- Two a year: the underside of the thick inner part of an unmanned aircraft's right wing.
- Datum: distances outboard (right) from the body's centreline, y aft from the nose, in mm.
- At 240 outboard the section has its leading edge at y = 416, a chord of 507 and a thickness of 74. At 413 it is 625, 380 and 46. From there it runs on, swept 30°, to meet the outer panel at 438.
- It sits on ribs at 242, 320, 388 and 438, and meets an upper skin at mid-height, with a 16 mm tube behind that seam at the leading edge.
- A landing leg with a 42 mm flange comes out downward at 413, y = 782.
- Two bearers, from 386 to 440 over their outer faces, leave the wing aft of y = 890.
- The leg pushes up with 289 N, 62 behind the wing's main tube.
- Outdoors.

This surface tapers, changes its sweep at 413 and wraps round a tight nose. Flat sheet won't follow all that, so I vacuum-form 0.8 mm ABS over a simple form, then trim, rout and paint it. The half section opens upward and lifts off the form.

It runs from 240.3 to 437.85 outboard, which leaves small gaps to the body and to the outer panel. Its upper edge stops 0.09 below mid-height, half of the seam.

A 45 mm hole lets the leg's flange through with 1.5 mm all round, so a damaged leg comes out without cutting the skin. The rear notch starts at y = 890, opens into the outboard edge and clears the inner bearer by 1 mm. Its inboard front corner has a radius of 6.5 against cracks.

The leg twists the wing by 289 × 0.062 = 18 N m. Over a cell of about 10,000 mm² that is 0.9 N/mm, or 1.1 MPa in the skin, low for ABS even at the notch.

The model, in FreeCAD:

```python
"""Right lower strake. x runs to the left from the body's centreline, so this piece lies at negative x; y runs aft from the nose, and z up from mid-height."""

import math
import FreeCAD as App
import Part
from FreeCAD import Vector

tan = lambda degrees: math.tan(math.radians(degrees))
PLY = 4
GLUE = 0.15
ROOT_X, ROOT_LE, ROOT_CHORD, ROOT_THICK = 240, 416, 507, 74
KINK_X, KINK_LE, CHORD, THICK = 413, 625, 380, 46
SWEEP = 30
REFLEX = 0.085
EDGE = 1.5
SEAM = 0.3
STRAKE_SEAM = 0.18
SKIN = 0.8
BEARER_GAP = 25
NOTCH_Y = 890
NOTCH_R = 6.5
MAIN_Y = 782
LEG_HOLE = 45
OUTER_BEARER_X = KINK_X + BEARER_GAP
STEPS = [k / 16 for k in range(17)]


def foil_point(u, side, inset, le, chord, thick, sweep):
    """(y, z) on a reflexed four-digit section at u squared of its chord; side is 1 above and -1 below."""

    def outline(u):
        s = u * u
        half = 5 * thick * (0.2969 * u - 0.126 * s - 0.3516 * s**2 + 0.2843 * s**3 - 0.1036 * s**4) + EDGE * s
        return Vector(le + (chord - EDGE) * s, REFLEX * chord * s * (1 - s) * (0.85 - s) + side * half, 0)

    run = (outline(u + 1e-5) - outline(u - 1e-5)).normalize()
    point = outline(u) + Vector(run.y, -run.x, 0) * (side * inset * math.hypot(1, tan(sweep) * run.y))
    return point.x, point.y


def wing_point(x, u, side, inset):
    """(y, z) on the wing's skin at the span x."""
    y, z = foil_point(u, side, inset, KINK_LE, CHORD, THICK, 38)
    if x >= KINK_X:
        return y + (x - KINK_X) * tan(SWEEP), z
    y0, z0 = foil_point(u, side, inset, ROOT_LE, ROOT_CHORD, ROOT_THICK, 50)
    share = (KINK_X - x) / (KINK_X - ROOT_X)
    return y + share * (y0 - y), z + share * (z0 - z)


def wing_edges(x, side, inset):
    """One side of a section at x: a spline from the leading edge, and the chamfer of the trailing edge."""
    line = [Vector(x, *wing_point(x, u, side, inset)) for u in STEPS]
    end = Vector(x, wing_point(x, 1, side, 0)[0] + EDGE - inset, 0)
    spline = Part.BSplineCurve()
    spline.interpolate(Points=line, Parameters=STEPS)
    edges = [spline.toShape(), Part.makeLine(line[-1], end)]
    return edges, line[0], end


def skin_section(x, side):
    outer, outer_start, outer_end = wing_edges(x, side, 0)
    inner, inner_start, inner_end = wing_edges(x, side, SKIN)
    return Part.Wire([*outer, Part.makeLine(outer_end, inner_end), *inner[::-1], Part.makeLine(inner_start, outer_start)])


def skin_openings():
    """What is cut out of the skin for bearers and leg"""
    width = 2 * BEARER_GAP + PLY + 2
    notch = Part.makeBox(width, 150, 120, Vector(KINK_X - width / 2, NOTCH_Y, -60))
    upright = [e for e in notch.Edges if e.BoundBox.ZLength > 100]
    notch = notch.makeFillet(NOTCH_R, upright)
    leg = Part.makeCylinder(LEG_HOLE / 2, 120, Vector(KINK_X, MAIN_Y, -60))
    return [notch, leg]


def strake_skin():
    """The left wing's lower strake skin; strake and panel meet on the outer bearer's edge."""
    sections = [skin_section(x, -1) for x in (ROOT_X + SEAM, KINK_X, OUTER_BEARER_X - GLUE)]
    skin = Part.makeLoft(sections, True, True)
    below = Part.makeBox(300, 800, 100, Vector(200, 300, -100 - STRAKE_SEAM / 2))
    skin = skin.common(below)
    for opening in skin_openings():
        skin = skin.cut(opening)
    return skin


part = strake_skin()

result = part.mirror(Vector(0, 0, 0), Vector(1, 0, 0))
Part.show(result)
```
